Needed: 400 curved guide rails a year for a tilting stage. Two stand in each base, turned toward opposite sides; the figures below are for the one at +y. The origin is the middle of the base's foot, and the tilt axis runs along y at z 80.

Eight crossed rollers of 2 mm run on an arc of 70 mm radius about that axis, at y 12.75. Their cage is 24 mm long and moves half as far as the table, which swings ±9.2° to its stops. It must not creep out at the ends. The moving rail's face is at y 13.

The base offers a floor at z 7 and a shoulder at y 8, 1.5 mm high. Two M2 screws come up through the floor at x ±8.5, y 9.8, and a 2 mm dowel stands 2 mm proud at x 0, y 9.8. Moving parts above sweep everything within 66.4 mm of the axis. The row carries up to 620 N, up or down, or a moment that tips it along x: 11 N m the way that its outermost rollers resist, and 5 N m the other way, when the twin row takes more. The room is clean and dry, and the guide is greased.

The 11 N m is the worse load. Four of the eight rollers take it, 4.5 and 10.5 mm from the middle: 11,000 × 10.5 / 261 = 443 N on the end one, or 626 N square to its flank. On 1.6 mm that presses with about 3,800 MPa, so the surface must be fully hard, and even then little is in reserve. Tipped the other way, the rollers at 1.5 and 7.5 mm take the 5 N m, with 320 N at most. The threads are better left tough. Case-hardening steel 16MnCr5 gives both: milled, hardened with the threads masked against the carbon, then ground.

The cage needs 12 mm each way plus its own travel, 70 × 4.6° in radians = 5.6 mm. The rail is therefore 36 mm long, 18 each way.

It is 4.5 mm wide, from the shoulder at y 8 to 0.25 mm short of the rollers' middle. The 90° groove follows the 70 mm arc. The top follows one of 67.5 mm, 1.1 mm clear of what sweeps above.

Seat and back are flat, so they can be ground to set the groove's height and side position. The dowel hole at the middle fixes the rail lengthwise. An M1.6 thread in each end takes a screw whose head stops the cage.

A lift of 620 N also pushes the rail back as hard, and tips it over the shoulder. The groove's middle lies 4.75 mm from the back and 1.5 mm above the shoulder, the M2 screws only 1.8 mm from the back. They must hold at least 620 × 6.25 / 1.8 = 2,150 N, or 1,080 N each. Stainless ones yield at about 930 N, so they won't do. The rail is held by steel screws of class 12.9, which yield at about 2,280 N. They are tightened to 1,400 N each, 2,800 N together, or 1.3 times what the lift asks.

CAD program (build123d, mm):

```python
"""A base rail."""

import math
from typing import NamedTuple
from build123d import *

PITCH = {1.6: 0.35, 2: 0.4, 2.5: 0.45, 3: 0.5, 4: 0.7}
TAP_DRILL = {1.6: 1.25, 2: 1.6, 2.5: 2.05, 3: 2.5, 4: 3.3}
POINT_ANGLE = 140
PIN_D = 2
PIN_SLIP = 2.03
PIN_L = 5
PIN_SUNK = 3
SLIP_HOLE = PIN_L - PIN_SUNK + 0.3
WIDTH = 60
GONIO_H = 20
GONIO_FLOOR = 7
TABLE_LEDGE = 15
WAY_GAP = 0.5
WAY_W = 4.5
WAY_L = 36
WAY_Z = 10
WAY_LIP = 2.5
WAY_SCREW_Y = 2.95
WAY_STOP_Y = 2.75
WAY_SCREW_X = 8.5
WAY_NOTCH_Y = 2.15
WAY_NOTCH_R = 0.6
WAY_PIN_X = 4  # a dowel sets the arc of the table's fixed rail lengthwise, as one in the middle does for each of the base's
ROLLER_D = 2
WORM_Z, PRESSURE_ANGLE, WORM_PITCH_D, WORM_L = 9, 20, 7, 13


class Gonio(NamedTuple):
    name: str
    pivot: float  # above its foot
    module: float  # square to the teeth
    teeth: int
    swing: float  # each way, as the controller allows
    stop: float  # each way, to the hard stops
    lip: float  # of the base's rails, over the middle of the rollers: the ends of the table's ceiling swing clear of it

    @property
    def lead(self):
        return math.pi * self.module / math.cos(self.helix)

    @property
    def helix(self):
        return math.asin(self.module / WORM_PITCH_D)

    @property
    def turns(self):
        """Of the groove, each way from the worm's middle."""
        return math.ceil(WORM_L / 2 / self.lead) + 1

    @property
    def tip_d(self):
        return WORM_PITCH_D + 2 * self.module

    @property
    def root_d(self):
        return WORM_PITCH_D - 2.5 * self.module

    @property
    def groove(self):
        """Its width at the worm's root."""
        return self.lead / 2 - 2.5 * self.module * math.tan(math.radians(PRESSURE_ANGLE))

    @property
    def way_radius(self):
        return self.pivot - WAY_Z

    @property
    def mesh_radius(self):
        return self.pivot - WORM_Z - WORM_PITCH_D / 2

    @property
    def pitch_radius(self):
        return self.teeth * self.lead / (2 * math.pi)

    @property
    def shift(self):
        return (self.mesh_radius - self.pitch_radius) / self.module

    def arc_z(self, radius, x):
        return self.pivot - math.sqrt(radius**2 - x**2)


PIVOT = 40  # from the tool face
INNER = Gonio("A", PIVOT + 2 * GONIO_H, 0.5, 270, 8, 9.2, WAY_LIP)
WAYS = {"+X": (1, 0, 0), "-X": (-1, 0, 0), "+Y": (0, 1, 0), "-Y": (0, -1, 0), "+Z": (0, 0, 1), "-Z": (0, 0, -1)}
HANGING = (Align.CENTER, Align.CENTER, Align.MAX)


class Holes(NamedTuple):
    """Like holes in one face: the way that they open, their mouths, and how they are finished."""
    kind: str  # drill, tap, ream
    way: str
    at: list
    d: float
    depth: float
    blind: bool = False
    sink: float = 0
    seat: tuple = ()  # a counterbore's diameter and depth
    spot: bool = True  # not where a wall stands too near for the spot drill

    @property
    def drill(self):
        return {"drill": self.d, "tap": TAP_DRILL.get(self.d), "ream": round(self.d - 0.2, 1)}[self.kind]

    @property
    def drilled_depth(self):
        return self.depth + {"drill": 0, "tap": 1.5 * PITCH.get(self.d, 0) + 0.1, "ream": 0.6}[self.kind] * self.blind


def facing(way, at):
    return Plane(origin=at, z_dir=WAYS[way])


def bore(holes):
    """Cuts each set of holes into the part that is being built."""
    for h in holes:
        with Locations(*[facing(h.way, p).location for p in h.at]):
            Cylinder(h.d / 2, h.depth, align=HANGING, mode=Mode.SUBTRACT)
            if h.blind:
                Cylinder(h.drill / 2, h.drilled_depth, align=HANGING, mode=Mode.SUBTRACT)
                with Locations((0, 0, -h.drilled_depth)):
                    Cone(0, h.drill / 2, h.drill / 2 / math.tan(math.radians(POINT_ANGLE / 2)), align=HANGING, mode=Mode.SUBTRACT)
            if h.sink:
                Cone(h.d / 2, h.sink / 2, (h.sink - h.d) / 2, align=HANGING, mode=Mode.SUBTRACT)
            if h.seat:
                Cylinder(h.seat[0] / 2, h.seat[1], align=HANGING, mode=Mode.SUBTRACT)


def slab(xs, ys, zs, mode=Mode.ADD):
    """A block between three pairs of limits."""
    with Locations(tuple(sum(limits) / 2 for limits in (xs, ys, zs))):
        Box(*(abs(b - a) for a, b in (xs, ys, zs)), mode=mode)


def both(half):
    return -half, half


def across(y):
    """The XZ plane at y; its normal points toward -y."""
    return Plane.XZ.offset(-y)


def disc(g, radius, y0, y1, mode):
    """A cylinder about the pivot, between two planes across it."""
    with Locations(Pos(0, (y0 + y1) / 2, g.pivot) * Rot(90, 0, 0)):
        Cylinder(radius, abs(y1 - y0), rotation=(0, 0, 90), mode=mode)


ROLLER_VEE = ROLLER_D / math.sqrt(2)


def stop_z(g):
    return round(g.arc_z(g.way_radius, WAY_L / 2 - 2), 1)


def rail_holes(g, outer):
    """A rail's y is measured from the middle of the rollers."""
    y = WAY_SCREW_Y if outer else -WAY_SCREW_Y
    fixing = (Holes("tap", "+Z", [(x, y, TABLE_LEDGE) for x in both(WAY_SCREW_X)], 2, 2.8, blind=True) if outer else
              Holes("tap", "-Z", [(x, y, GONIO_FLOOR) for x in both(WAY_SCREW_X)], 2, 3.8, blind=True))  # for steel screws of class 12.9, tightened to 1,400 N each
    dowel = Holes("ream", fixing.way, [(WAY_PIN_X, y, TABLE_LEDGE) if outer else (0, y, GONIO_FLOOR)], PIN_SLIP, SLIP_HOLE, blind=True)
    return [fixing, dowel, *[Holes("tap", way, [(WAYS[way][0] * WAY_L / 2, math.copysign(WAY_STOP_Y, y), stop_z(g))], 1.6, 3.6, blind=True) for way in ("-X", "+X")]]


def stop_notch(g):
    """What a stop pin sweeps in the back of a table's rail, seen from the side."""
    near = g.way_radius + WAY_NOTCH_R + PIN_D / 2

    def at(radius, side):
        return radius * math.sin(math.radians(side * g.stop)), g.pivot - radius * math.cos(math.radians(side * g.stop))

    with BuildSketch() as notch:
        with BuildLine():
            ThreePointArc(*[at(near, side) for side in (-1, 0, 1)])
            Polyline(at(near, 1), at(near + WAY_W, 1), at(near + WAY_W, -1), at(near, -1))
        make_face()
        offset(amount=PIN_D / 2)
    return notch.face()


g = INNER
outer = False

with BuildPart() as rail:
    if outer:
        slab(both(WAY_L / 2), (WAY_GAP / 2, WAY_GAP / 2 + WAY_W), (0, TABLE_LEDGE))
        disc(g, g.way_radius + WAY_LIP, -WIDTH, WIDTH, Mode.INTERSECT)
        extrude(across(WAY_NOTCH_Y) * stop_notch(g), WAY_W, dir=(0, 1, 0), mode=Mode.SUBTRACT)
    else:
        slab(both(WAY_L / 2), (-WAY_GAP / 2 - WAY_W, -WAY_GAP / 2), (GONIO_FLOOR, GONIO_H))
        disc(g, g.way_radius - g.lip, -WIDTH, WIDTH, Mode.SUBTRACT)
    with BuildSketch(Plane.YZ):
        with Locations((0, g.pivot + g.way_radius)):
            RegularPolygon(ROLLER_VEE, 4)
    revolve(axis=Axis((0, 0, g.pivot), (0, 1, 0)), mode=Mode.SUBTRACT)
    bore(rail_holes(g, outer))

result = rail.part
```
